We need the earthed frame of a shielded RJ45 panel jack, 1,000,000 a year, which must hold the plug against a 50 N pull. From the centre of the front face, with z to the rear, the port spans x -3.2 to 3.6 and is 11.9 mm wide, with latch slots 6.3 wide to x 5.2 and 4.06 wide to x 6.8, the plug's catch at z 2.4 and its stop at z 8.6; the nose is 14.5 x 16 and enters a 14.7 x 19.3 cut-out in 1.5 mm sheet from behind, with a separate latch hung on the rear wall at -x and a dust cover clipped to that end of the nose. From the rear come two shield springs 1.9 wide beside the port at x -0.2, a contact insert 11.5 wide that sits at z 8.6, a 15 x 11.8 board at z 15.1 to 16.7, and a terminal block that rests at z 19.6 and snaps in at z 17.1, while the cable cap stops at z 20.1 and earths through two springs that press outward at about z 19.3. Board, block and cap are centred on x -0.7.

The frame has to screen, carry earth and take the plug's pull, so it is one zinc casting, hot chamber, nickel plated. Two shoulders 2.4 mm thick catch the plug: 25 N each over 1.6 x 2.4 mm is 6.5 MPa. Two lugs at z 8.6 stop it, so a knock doesn't reach the board.

On the panel side, a hook stands out 1.35 mm at +x. Ledges 16.4 mm across can't pass the 14.7 mm opening, and 1.7 mm between hook and ledges takes the sheet. At the rear, two tabs 0.7 mm thick carry windows for the block's snaps, their inner faces take the cap's earth springs, and their tops stop the cap.

The inside opens to front and rear, so cavity and core form it, with 0.5 to 0.6 degree of draft in the deep rooms. Where rooms open into the port, shallow reliefs lean the edges 3 degrees, so the two halves shut without rubbing. The thinnest side wall, about 0.65 mm near the board, needs watching in casting.

The model, in FreeCAD:

```python
"""Housing."""

import FreeCAD as App
import Part
from FreeCAD import Vector
from math import radians, tan

DRAFT, LEAST_DRAFT, CAST_R = 0.6, 0.5, 0.3
SHUT_OFF = 3  # lean of an edge at which the halves of a mould pass each other
FIT = 0.1
NOSE_X, NOSE_Y = 8, 7.25  # keystone face, 16 x 14.5
REAR_AT, REAR_X, RIM_Z, LIP_Y, LIP_Z = -0.7, 8.7, 19.6, 4.9, 20.1
WAIST_X, WAIST_Y, WAIST_Z0, WAIST_Z1 = -7.8, 7.15, 12.2, 14.4
HOOK_Y, HOOK_OUT, HOOK_Z0, HOOK_Z1 = 3, 1.35, 5.3, 8
LEDGE_Y, LEDGE_Z0, LEDGE_Z1 = 8.2, 9.7, 11.3  # hook and ledges take a keystone cut-out, 19.3 x 14.7 in 1.5 sheet
TAB_X, TAB_IN, TAB_OUT, TAB_Z = 4.3, 7.2, 7.9, 15.6
EYE_X, EYE_Z0, EYE_Z1 = 2.65, 16, 17.2
NOTCH_X0, NOTCH_X1, NOTCH_Y, NOTCH_Z = -7.35, -4.7, 6.2, 2.5
KEEP_Y, KEEP_Z = 5.65, 1.25  # pocket for the dust cover's claw
PORT_X0, PORT_X1, PORT_Y, LEAD_IN = -3.2, 3.6, 5.95, 0.3  # RJ45 jack to IEC 60603-7, 11.9 x 6.8
STEP_X, STEP_Y, KEY_X, KEY_Y = 5.2, 3.15, 6.8, 2.03  # RJ45 latch slots, 6.3 and 4.06
FRONT_Z, CATCH_Z, STOP_Z = 1.2, 2.4, 8.6  # front wall, plug catch and plug stop
APRON_Z = 1.6  # the port's floor, which leads the plug up to the contact insert
STOP_X0, STOP_X1, STOP_Y, STOP_TOP = 1.4, 4.3, 4.05, 9.6  # lugs that stop the plug
ROOM_X0, ROOM_X1, ROOM_Y, BED_Y = -7.05, 6.2, 6.05, 4.85  # room for the contact insert
GROOVE_AT, GROOVE_X, GROOVE_Y = -0.2, 1.05, 6.3  # grooves for the shield springs
SEAT_X, SEAT_Y, CLEAR_Z = 7.6, 6.5, 13.7  # seat of the board, and the room round the pins that stand out under it
BUFFER_X = -9.1  # buffer behind the latch
SADDLE_Y, SADDLE_Z = 4.85, 18.5  # notch in the rim for the latch
BOARD_Z = 15.1
BOARD_T = 1.6
BOARD_TOP = BOARD_Z + BOARD_T
BARB_RAKE = 0.3


def block(x0, x1, y0, y1, z0, z1, draft=0, r=0):
    """A block with these sizes at z0, narrowing toward z1 by the draft (widening, if that is negative); r rounds its corners."""
    x, y, dz = abs(x1 - x0) / 2, abs(y1 - y0) / 2, abs(z1 - z0)
    lean = dz * tan(radians(draft))
    body = Part.makeWedge(-x, 0, -y, lean - y, lean - x, x, dz, y, y - lean, x - lean)
    turn = App.Rotation(Vector(1, 0, 0), 90 if z1 > z0 else -90)  # its y runs from z0 to z1
    body.Placement = App.Placement(Vector((x0 + x1) / 2, (y0 + y1) / 2, z0), turn)
    if r:
        body = body.makeFillet(r, [e for e in body.Edges if e.BoundBox.ZLength > r])
    return body


def round_edge(body, middle, r):
    """Round the edge that has its middle at this point."""
    edge = min(body.Edges, key=lambda e: e.CenterOfMass.distanceToPoint(middle))
    return body.makeFillet(r, [edge])


def prism(axis, start, end, points):
    """An outline in the other two coordinates, drawn out along the x or y axis; a point's third number rounds it."""
    def place(along, p):
        return Vector(along, p[0], p[1]) if axis == "x" else Vector(p[0], along, p[1])

    corners = [place(start, p) for p in points]
    body = Part.Face(Part.makePolygon(corners + corners[:1])).extrude(place(end - start, (0, 0)))
    middle = (start + end) / 2
    for p in points:
        if len(p) == 3:
            body = round_edge(body, place(middle, p), p[2])
    return body


def both_sides(half):
    """An outline from its half, mirrored in the first coordinate."""
    return half + [(-p[0], *p[1:]) for p in reversed(half)]


def slope(run, angle):
    return run * tan(radians(angle))


def flare(middle, half, z):
    """Outline of an opening in the port's wall, which begins at z and widens toward the plug's stop."""
    return [(middle + u, v) for u, v in both_sides([(half, z), (half + slope(STOP_Z - z, SHUT_OFF), STOP_Z)])]


back, seat0, seat1 = REAR_AT - REAR_X, REAR_AT - SEAT_X, REAR_AT + SEAT_X
housing = prism("y", 0, NOSE_Y, [(-NOSE_X, 0), (NOSE_X, 0), (NOSE_X, RIM_Z), (back, RIM_Z), (back, WAIST_Z1 + 0.6), (back + 0.6, WAIST_Z1),
                                 (WAIST_X, WAIST_Z1, 0.8), (WAIST_X, STOP_Z + 0.5), (-NOSE_X, STOP_Z)])
housing = round_edge(housing, Vector(NOSE_X, NOSE_Y, RIM_Z / 2), 0.2)
housing = (
    housing
    .cut(prism("x", back, NOSE_X, [(NOSE_Y, LEDGE_Z1), (WAIST_Y, WAIST_Z0), (WAIST_Y, WAIST_Z1 + 0.2), (NOSE_Y, TAB_Z - 0.2)]))
    # Panel stop, fixed hook, and the lip that meets the cap
    .fuse(prism("x", WAIST_X, NOSE_X, [(SEAT_Y, LEDGE_Z0), (LEDGE_Y, LEDGE_Z0, 0.2), (LEDGE_Y, LEDGE_Z1), (WAIST_Y, WAIST_Z0), (SEAT_Y, WAIST_Z0)]))
    .fuse(prism("y", 0, HOOK_Y, [(NOSE_X, HOOK_Z0), (NOSE_X + HOOK_OUT, HOOK_Z0 + 1.4), (NOSE_X + HOOK_OUT, HOOK_Z1, 0.15), (NOSE_X, HOOK_Z1)]))
    # Buffer that lets the latch free itself, but not the jack shift off its hook
    .fuse(prism("y", 0, HOOK_Y, [(-NOSE_X, HOOK_Z1 - 0.8), (BUFFER_X, HOOK_Z1), (BUFFER_X, LEDGE_Z0 - 0.5), (WAIST_X, LEDGE_Z0), (WAIST_X, HOOK_Z1)]))
    .fuse(prism("x", seat1, NOSE_X, [(0, RIM_Z), (LIP_Y + 0.3, RIM_Z), (LIP_Y, LIP_Z), (0, LIP_Z)]))
    # Open rear with the board's seat, and the tab whose eye takes the block's barb
    .cut(block(seat0, seat1, -SEAT_Y, SEAT_Y, BOARD_Z, BOARD_TOP, -DRAFT, CAST_R))
    .cut(block(seat0 - 0.02, seat1 + 0.02, -TAB_OUT, TAB_OUT, BOARD_TOP, LIP_Z, -DRAFT))
    .fuse(prism("x", REAR_AT - TAB_X, REAR_AT + TAB_X, [(TAB_IN, TAB_Z), (NOSE_Y, TAB_Z), (TAB_OUT, TAB_Z + 1), (TAB_OUT, LIP_Z, 0.2),
                                                        (TAB_IN + 0.2, LIP_Z), (TAB_IN + 0.04, LIP_Z - 0.3), (TAB_IN, BOARD_TOP)]))
    .cut(prism("x", REAR_AT - EYE_X, REAR_AT + EYE_X, [(0, EYE_Z0), (NOSE_Y, EYE_Z0), (NOSE_Y, TAB_Z), (TAB_OUT, TAB_Z),
                                                       (TAB_OUT, EYE_Z1 + BARB_RAKE * (TAB_OUT - TAB_IN)), (TAB_IN, EYE_Z1), (0, EYE_Z1)]))
    # Notch and pocket for the dust cover's clip
    .cut(prism("x", NOTCH_X0, NOTCH_X1, [(NOSE_Y, 0), (NOSE_Y, NOTCH_Z), (KEEP_Y, NOTCH_Z), (KEEP_Y, KEEP_Z), (NOTCH_Y, KEEP_Z), (NOTCH_Y, 0)]))
    # Core-out beside the plug's latch
    .cut(block(STOP_X1 + 0.1, ROOM_X1 - 0.1, STOP_Y, PORT_Y, FRONT_Z, STOP_Z, -DRAFT, CAST_R))
    .removeSplitter()
)
housing = (
    housing.fuse(housing.mirror(Vector(0, 0, 0), Vector(0, 1, 0)))
    .removeSplitter()
    # RJ45 port, with the catch for the plug's latch
    .cut(block(PORT_X0, PORT_X1, -PORT_Y, PORT_Y, STOP_Z, 0, -LEAST_DRAFT))
    .cut(block(0, STEP_X, -STEP_Y, STEP_Y, 0, CATCH_Z))
    .cut(block(0, KEY_X, -KEY_Y, KEY_Y, 0, CATCH_Z))
    .cut(block(PORT_X0, PORT_X1, -PORT_Y, PORT_Y, LEAD_IN, 0, -45))
    .cut(block(0, KEY_X, -STEP_Y, STEP_Y, CATCH_Z, BOARD_Z, -DRAFT))
    # Rooms for contact insert and shield springs, and the latch's notch
    .cut(block(ROOM_X0, 0, -BED_Y - FIT, BED_Y + FIT, STOP_Z, APRON_Z, DRAFT, CAST_R))
    .cut(block(ROOM_X0, ROOM_X1, -ROOM_Y, ROOM_Y, STOP_Z, BOARD_Z, -DRAFT, CAST_R))
    .cut(block(GROOVE_AT - GROOVE_X, GROOVE_AT + GROOVE_X, -GROOVE_Y, GROOVE_Y, FRONT_Z, BOARD_Z, -DRAFT))
    .cut(block(back, 0, -SADDLE_Y, SADDLE_Y, SADDLE_Z, RIM_Z, -DRAFT))
    # Shallow reliefs that lean the edges where these rooms open into the port
    .cut(prism("x", PORT_X0 - FIT, 0, flare(0, BED_Y + FIT, APRON_Z)))
    .cut(prism("x", 0, PORT_X1 + FIT, flare(0, STEP_Y, CATCH_Z)))
    .cut(prism("y", -ROOM_Y, ROOM_Y, flare(GROOVE_AT, GROOVE_X, FRONT_Z)))
    # Relief and bevel that keep the metal away from the board's pads
    .cut(block(ROOM_X0, ROOM_X1, -SEAT_Y, SEAT_Y, BOARD_Z, CLEAR_Z, DRAFT, CAST_R))
    .cut(prism("y", CAST_R - ROOM_Y, ROOM_Y - CAST_R, [(ROOM_X0, BOARD_Z - 0.5), (ROOM_X0, BOARD_Z), (ROOM_X0 - 0.5, BOARD_Z)]))
)
# Lugs that stop the plug, so that a knock on it doesn't reach the board
for s in (1, -1):
    housing = housing.fuse(block(STOP_X0, STOP_X1, s * STOP_Y, s * GROOVE_Y, STOP_Z, STOP_TOP, DRAFT))

result = housing.removeSplitter()
Part.show(result)
```
